- Job: carries the clamping force of an M4 screw through a thick nylon part, so that the nylon can creep without loosening the screw.
- Used at 16 places in an underwater vehicle, half in thruster struts and half in tail panels; 640 a year.
- Datum: the nylon's face round the hole, which in the panels is the floor of a well. The metal to which the screw clamps lies 33 mm below it.
- Thread in that metal: M4, 8 mm deep in the thruster housings, and through 4 mm sheet of aluminium 5052-H32 behind the panels.
- Holes in the nylon: 7.0 mm drilled in the struts, 7.2 mm as made in the panels.
- Room round the screw's head: 12.6 mm diameter.
- Screw: M4 x 40 with a 7 mm head, tightened to 1.5 N m.
- The nylon must not lift off over the screw's head.
- Always in sea water.

1.5 N m on an M4 screw gives about 1.5 / (0.2 x 0.004) = 1,900 N. Something stiff must carry that over 33 mm, so this is a flanged tube of stainless steel 316, turned, drilled and parted from bar in one chucking.

The outside is 6.95 mm, which slides into the 7.0 mm hole and leaves room for adhesive in the 7.2 mm one. The bore is 4.8 mm, an easy fit for a long screw. At the chamfered tip the ring is 6.55 mm outside, or 15.6 mm², and sees about 120 MPa, below the yield of 316.

The shank is 33 mm long under the flange, so its end meets the metal just as the flange meets the nylon. The flange is 12 mm across and 1 mm thick. It keeps the nylon from lifting and fits the 12.6 mm well. With it the stack is 34 mm, which leaves 6 mm of the screw for its thread. The thruster housings take all of that; the sheet behind the panels takes 4 mm, and 2 mm stand out behind it. Over half the thread's cylinder there, pi x 4 x 4 / 2 = 25 mm², 1,900 N gives 76 MPa, below the shear strength of 5052-H32, about 140 MPa.

CAD program (CadQuery, mm):

```python
"""Long sleeve."""

import cadquery as cq

SLEEVE_D = 6.95
SLEEVE_BORE = 4.8
SLEEVE_FLANGE_D = 12
SLEEVE_FLANGE_T = 1
LONG_SLEEVE = 33


def sleeve_profile(length):
    """x runs out from the face under the flange."""
    r, flange, bore = SLEEVE_D / 2, SLEEVE_FLANGE_D / 2, SLEEVE_BORE / 2
    return [(-length, r - 0.2), (0.5 - length, r), (0, r), (0, flange), (SLEEVE_FLANGE_T, flange),
            (SLEEVE_FLANGE_T, bore), (-length, bore)]


result = (
    cq.Workplane("XY")
    .polyline(sleeve_profile(LONG_SLEEVE))
    .close()
    .revolve(360, (0, 0, 0), (1, 0, 0))
)
```
